Four rotors spin inside a 125 mm ball-shaped indoor drone; this part is the ball's upper half. Datum: seam plane and ball axis; the front is at -y, and bearings run from it toward +x.

- Keep walls and floors off blade tips that sweep out to radius 55.2, about 4 mm above the seam, and let their air through.
- Clear a dome that rises 8.2 mm above the seam in the middle.
- Sit on the lower half's rim, outer radius 62.5. Locate in six holes, 1.3 mm wide and 1.5 deep, at x, y = (±20.3, -59.9), (±63.1, 0), (±26.4, 56.9).
- Be held by eight 1.4 × 5 screws from above (heads 2.7 wide) at radius 62.8, bearings ±36° and ±66° and the same from the rear. Each must reach 3.9 mm below the seam.
- Close over a 33.8 × 31 mm oval front panel, into its groove 58.65 to 60.6 mm from the axis, and over a rear light strip, 50 × 3 × 1 mm at inner radius 62. Both are centred on the seam; the light must show aft. Its two 0.7 mm wires leave inward, side by side, through the seam at bearing 202.3°, where the halves grip them.
- Survive landing upside down from 1 m: 26 N.
- Yearly need: 30,000.

Air has to pass and a crash has to be absorbed, which points to thin bars of a tough plastic: polypropylene, injection moulded along the pole. Five pin gates on the crown ring, one at each spoke, feed the thin lattice evenly.

Struts mostly 1.3 to 1.6 mm wide form a star round the pole and five more round the side. They meet in eleven small rings, which join several struts without a thick lump. Ten solid half discs stiffen the rim where the star tips reach it. The nearest strut stays about 5 mm from the blade tips.

The screw lugs are 2.2 mm high. Counterbores 1.1 mm deep leave 1.1 mm under each head, so a 5 mm screw reaches the required 3.9 mm below the seam. Tapered pegs, 1.3 mm long, line up the halves before the screws go in. At the rear, half of a closed groove holds the light behind three windows.

The model, in FreeCAD:

```python
"""Upper cage."""

import FreeCAD as App
import Part
from FreeCAD import Vector
from math import atan2, cos, degrees, hypot, radians, sin, sqrt, tan

DRAFT = 0.6
SLOPE = tan(radians(DRAFT))
BALL_R = 62.5
RIM_T, RIM_H = 1.4, 2.2
DISC_R = 6.4  # half discs where the stars' tips reach the rim
STARS = [36 + 72 * k for k in range(5)]  # bearings
BOW_CENTRE, BOW_R = Vector(0, 0, -6), 68  # struts bow away from this point, with this radius
KNEE_BLEND = 1.8
CROWN, CROWN_KNEE, HIGH_RING = (0, 57.4, 0), (18.8, 54.4, 36), (33.8, 47.3, 0)
UPPER_NODES = [(50, 35.5, 12), (54.1, 28.2, 36), (58.7, 21, 14)]  # high knee, low ring, low knee
ARCH_KNEE, ARCH_END, FOOT = (59.7, 12.2, 0), (60.85, 4.4, 12.7), (61.2, 4, 14)
RING_A, RING_B = 5.7, 6.7  # half axes of a ring's centre line: level, and down the slope
RING_SECTION = (1.35, 2.1)  # wide, deep
SPOKE = [(1.45, 1.55)] * 2
CROWN_STRUT = [(1.5, 1.6)] * 4
HIGH_STRUT = [(1.5, 1.7), (1.55, 2.0), (1.55, 2.1), (1.6, 2.5)]
LOW_STRUT = [(1.5, 1.7), (1.5, 1.6), (1.5, 1.6), (1.6, 1.1)]
ARCH_STRUT = [(1.3, 1.5)] * 4
STAY = [(1.5, 0.9), (1.5, 1.3)]
SCREW_CIRCLE = 62.8
SCREW_BEARINGS = (36, 66)  # in each quarter
SEAM_SCREWS = [turn + side * b for turn in (0, 180) for side in (1, -1) for b in SCREW_BEARINGS]
LUG_D, LUG_BLEND, HEAD_SINK = 4.4, 1.8, 1.1
PEG_LUGS = [(side * x, y) for side in (1, -1) for x, y in ((20.3, -59.9), (63.1, 0), (26.4, 56.9))]
PEG_LUG_D, PEG_LUG_H, PEG_D, PEG_H = 2.9, 1.5, 1.2, 1.3
PLAY = 0.1
CLEAR_D = 1.6
HEAD_ROOM = 2.9
PANEL_A, PANEL_B = 16.9, 15.5  # half axes
BEZEL_W, BEZEL_T, BEZEL_BACK = 2.5, 1.5, 58.95
LIGHT_L, LIGHT_W, LIGHT_T = 50, 3, 1.0
GROOVE_WALL, GROOVE_END = 0.8, 0.3  # on all sides of the strip; play at each end, in degrees
GROOVE_R = BALL_R - RIM_T + GROOVE_WALL
LIGHT_R = GROOVE_R + PLAY + LIGHT_T  # its lit face
LIGHT_ARC = degrees(LIGHT_L / (LIGHT_R - LIGHT_T / 2))
PANES, PANE_ARC, PANE_H = (166.5, 180, 193.5), 10.5, 1.4  # it shines aft through three windows
LEAD_BEARING, LEAD_PINCH = 202.3, 0.1  # the seam grips the light's two wires
WIRE_D = 0.7
UP = Vector(0, 0, 1)


def node(place, star=0, side=1):
    """A node of the star at that bearing, on one side of it."""
    r, z, bearing = place
    return Vector(r * sin(radians(star + side * bearing)), -r * cos(radians(star + side * bearing)), z)


def facing(shape, bearing):
    """A copy of the shape, turned from +x to that bearing."""
    return shape.rotated(Vector(), UP, bearing - 90)


def plane(origin, x_dir, z_dir):
    return App.Placement(origin, App.Rotation(x_dir, z_dir.cross(x_dir), z_dir, "ZXY"))


def ellipse(a, b, place):
    """An ellipse with half axes a and b along x and y of that placement; it starts on its long axis."""
    curve = Part.Ellipse(Vector(), max(a, b), min(a, b))
    if b >= a:
        place = place * App.Placement(Vector(), App.Rotation(UP, 90))
    curve.transform(place.toMatrix())
    return curve


def ellipse_face(a, b, place):
    return Part.Face(Part.Wire([ellipse(a, b, place).toShape()]))


def ring_line(place, star=0, side=1):
    """The plane of a ring, and its half axes."""
    centre = node(place, star, side)
    if place == CROWN:
        return App.Placement(centre, App.Rotation()), RING_A, RING_A
    return plane(centre, UP.cross(centre), centre - BOW_CENTRE), RING_A, RING_B


def on_ring(ring, toward):
    """Where a strut that heads for a point leaves the ring's centre line."""
    level, a, b = ring
    p = level.inverse().multVec(toward)
    return level.multVec(Vector(p.x, p.y, 0) * (1 / hypot(p.x / a, p.y / b)))


def at(curve, t):
    """The point and the direction at that fraction of a curve's length."""
    u = curve.parameterAtDistance(t * curve.length(), curve.FirstParameter)
    return curve.value(u), curve.tangent(u)[0]


def trimmed(arc, t0, t1):
    return Part.Arc(*[at(arc, t)[0] for t in (t0, (t0 + t1) / 2, t1)])


def bow(start, end, radius=BOW_R):
    middle, along = (start + end) * 0.5, (end - start).normalize()
    out = middle - BOW_CENTRE
    out = (out - along * out.dot(along)).normalize()
    return Part.Arc(start, middle + out * ((end - start).Length ** 2 / (8 * radius)), end)


def kinked(start, knee, end, radius=BOW_R):
    """Two bows and the blend between them."""
    first, last = bow(start, knee, radius), bow(knee, end, radius)
    first = trimmed(first, 0, 1 - KNEE_BLEND / first.length())
    last = trimmed(last, KNEE_BLEND / last.length(), 1)
    handle = 0.62 * KNEE_BLEND
    (p, p_dir), (q, q_dir) = at(first, 1), at(last, 0)
    blend = Part.BezierCurve()
    blend.setPoles([p, p + p_dir * handle, q - q_dir * handle, q])
    return [first, blend, last]


def lattice():
    """The rings and struts: each strut as its path and its sections."""
    crown, rings, struts = ring_line(CROWN), [], []
    high_knee, low_ring, low_knee = UPPER_NODES
    for star in STARS:
        high = ring_line(HIGH_RING, star)
        rings.append(ring_line(low_ring, star))
        struts.append((kinked(node(ARCH_END, star, -1), node(ARCH_KNEE, star), node(ARCH_END, star), 6 * BOW_R), ARCH_STRUT))
        for side in (1, -1):
            low, knee = ring_line(low_ring, star, side), node(high_knee, star, side)
            struts.append((kinked(on_ring(high, knee), knee, on_ring(low, knee)), HIGH_STRUT))
            knee = node(low_knee, star, side)
            struts.append((kinked(on_ring(low, knee), knee, node(FOOT, star, side)), LOW_STRUT))
        knee = node(CROWN_KNEE, star)
        rings.append(high)
        struts.append(([bow(on_ring(crown, node(HIGH_RING, star)), on_ring(high, node(CROWN)))], SPOKE))
        struts.append((kinked(on_ring(high, knee), knee, on_ring(ring_line(HIGH_RING, star + 72), knee)), CROWN_STRUT))
    bezel_top = Vector(0, -BEZEL_BACK + 0.05, PANEL_B + BEZEL_W / 2)
    struts.append(([bow(on_ring(ring_line(low_ring, STARS[0], -1), bezel_top) + Vector(0, -0.7, 0.4), bezel_top)], STAY))
    return rings + [crown], struts


def strut(path, sections):
    """An oval bar along the path; its width lies level, so that the mould parts along its flanks."""
    skin, ovals = [], []
    for curve, (w0, h0), (w1, h1) in zip(path, sections, sections[1:]):
        for t in (0, 0.25, 0.5, 0.75, 1):
            point, along = at(curve, t)
            across = plane(point, UP.cross(along).cross(along), along)
            oval = ellipse((h0 + (h1 - h0) * t) / 2, (w0 + (w1 - w0) * t) / 2, across)
            ovals.append(Part.Wire([oval.toShape()]))
        skin += Part.makeLoft(ovals[-5:], False, False, False, 8).Faces
    shell = Part.makeCompound([Part.Face(ovals[0]), *skin, Part.Face(ovals[-1])])
    shell.sewShape()
    return Part.makeSolid(shell.Shells[0])


def ring(a, b):
    line = ellipse(a, b, App.Placement())
    path = Part.Wire([line.toShape(radians(start), radians(start + 90)) for start in (-90, 0, 90, 180)])
    across = plane(Vector(a, 0, 0), Vector(0, 0, -1), Vector(0, 1, 0))
    section = Part.Wire([ellipse(RING_SECTION[1] / 2, RING_SECTION[0] / 2, across).toShape()])
    return path.makePipeShell([section], True, False)


DISCS = [star + side * FOOT[2] for star in STARS for side in (1, -1)]
BEZEL_PLANE = App.Placement(Vector(0, -BEZEL_BACK, 0), App.Rotation(Vector(1, 0, 0), 90 - DRAFT))


def arc_block(r0, r1, z0, z1, bearing, arc):
    """A piece of a ring of rectangular section, from that bearing on."""
    corners = [Vector(r0, 0, z0), Vector(r1, 0, z0), Vector(r1, 0, z1), Vector(r0, 0, z1), Vector(r0, 0, z0)]
    return facing(Part.Face(Part.makePolygon(corners)).revolve(Vector(), UP, arc), bearing)


def lug():
    """A screw's lug on the rim at +x, blended into it on both sides."""
    rim_r, lug_r = BALL_R - PLAY, LUG_D / 2
    screw = Vector(SCREW_CIRCLE, 0, 0)

    def meet(r0, r1):
        """Where a circle about the ball's axis meets one about the screw."""
        x = (SCREW_CIRCLE ** 2 + r0 ** 2 - r1 ** 2) / (2 * SCREW_CIRCLE)
        return Vector(x, sqrt(r0 ** 2 - x ** 2), 0)

    def flip(p):
        return Vector(p.x, -p.y, 0)

    centre = meet(rim_r + LUG_BLEND, lug_r + LUG_BLEND)
    on_rim = centre * (rim_r / (rim_r + LUG_BLEND))
    on_lug = screw + (centre - screw) * (lug_r / (lug_r + LUG_BLEND))
    middle = centre + (on_rim + on_lug - centre * 2).normalize() * LUG_BLEND
    inner = meet(BALL_R - RIM_T + PLAY, lug_r)
    outline = [
        Part.Arc(on_rim, middle, on_lug),
        Part.Arc(on_lug, screw + Vector(lug_r, 0, 0), flip(on_lug)),
        Part.Arc(flip(on_lug), flip(middle), flip(on_rim)),
        Part.LineSegment(flip(on_rim), flip(inner)),  # inside the rim
        Part.Arc(flip(inner), screw - Vector(lug_r, 0, 0), inner),
        Part.LineSegment(inner, on_rim),
    ]
    return Part.Face(Part.Wire([c.toShape() for c in outline])).extrude(Vector(0, 0, RIM_H))


def about(bearing, arc):
    return bearing - arc / 2, arc


def light_room():
    """What the tail light, its windows and its lead take out of the seam face."""
    outside, depth = LIGHT_R + GROOVE_WALL + 0.5, LIGHT_W / 2 + PLAY
    groove = arc_block(GROOVE_R, LIGHT_R, 0, depth, *about(180, LIGHT_ARC + 2 * GROOVE_END))
    panes = [arc_block(LIGHT_R - PLAY, outside, 0, PANE_H / 2, *about(b, PANE_ARC)) for b in PANES]
    length, width = 2 * GROOVE_WALL + 0.4, 2 * WIRE_D + PLAY
    lead = Part.makeBox(length, width, (WIRE_D - LEAD_PINCH) / 2, Vector(GROOVE_R - length / 2, -width / 2, 0))
    return groove.multiFuse([*panes, facing(lead, LEAD_BEARING)])


def peg_lug(x, y):
    """Its cylinder starts on the side of the ball's axis, inside the rim."""
    cylinder = Part.makeCylinder(PEG_LUG_D / 2, PEG_LUG_H)
    return cylinder.rotated(Vector(), UP, degrees(atan2(-y, -x))).translated(Vector(x, y, 0))


def cage_half():
    """The seam lies on z = 0 and the half above it."""
    rings, struts = lattice()
    screw_lug = lug()

    rim = facing(Part.makeCylinder(BALL_R + 1, RIM_H), 0)
    disc = Part.makeCylinder(DISC_R, 7, Vector(), UP, 180)
    disc = disc.transformed(plane(Vector(BALL_R - 5, 0, 0), Vector(0, 1, 0), Vector(1, 0, 0)).toMatrix())
    rim = rim.multiFuse([facing(disc, b) for b in DISCS])
    rim = rim.common(facing(Part.makeSphere(BALL_R), 0))

    bezel = ellipse_face(PANEL_A + BEZEL_W, PANEL_B + BEZEL_W, BEZEL_PLANE)
    normal = BEZEL_PLANE.Rotation.multVec(UP)
    rim = rim.fuse(bezel.extrude(normal * -2))  # gussets between the panel's frame and the rim
    inside = Part.makeCone(BALL_R - RIM_T, BALL_R - RIM_T - 4 * PANEL_B * SLOPE, 2 * PANEL_B)
    rim = rim.cut(facing(inside, 0))
    rim = rim.fuse(bezel.extrude(normal * BEZEL_T))
    rim = rim.common(Part.makeBox(200, 200, 100, Vector(-100, -100, 0)))

    opening_plane = App.Placement(Vector(0, -(BEZEL_BACK - 3), 0), App.Rotation(Vector(1, 0, 0), 90))
    rim = rim.cut(ellipse_face(PANEL_A + PLAY, PANEL_B + PLAY, opening_plane).extrude(Vector(0, -10, 0)))

    light_wall = arc_block(GROOVE_R - GROOVE_WALL / 2, LIGHT_R + GROOVE_WALL, 0, LIGHT_W / 2 + PLAY + GROOVE_WALL, *about(180, LIGHT_ARC + 2.4))
    lugs = [facing(screw_lug, b) for b in SEAM_SCREWS] + [peg_lug(x, y) for x, y in PEG_LUGS]
    rim = rim.multiFuse([*lugs, light_wall]).removeSplitter()
    rim = rim.cut(light_room())

    bars = [ring(a, b).transformed(level.toMatrix()) for level, a, b in rings]
    bars += [strut(*s) for s in struts]
    return rim.multiFuse(bars)


def make_upper_cage():
    cage = cage_half()
    holes = []
    for b in SEAM_SCREWS:
        holes.append(facing(Part.makeCylinder(CLEAR_D / 2, RIM_H, Vector(SCREW_CIRCLE, 0, 0)), b))
        head = Part.makeCylinder(HEAD_ROOM / 2, HEAD_SINK + RIM_H, Vector(SCREW_CIRCLE, 0, RIM_H - HEAD_SINK))
        holes.append(facing(head, b))
    cage = cage.cut(holes)
    pegs = [Part.makeCone(PEG_D / 2 - 0.15, PEG_D / 2, PEG_H, Vector(x, y, -PEG_H)) for x, y in PEG_LUGS]
    return cage.multiFuse(pegs)


result = make_upper_cage()
Part.show(result)
```
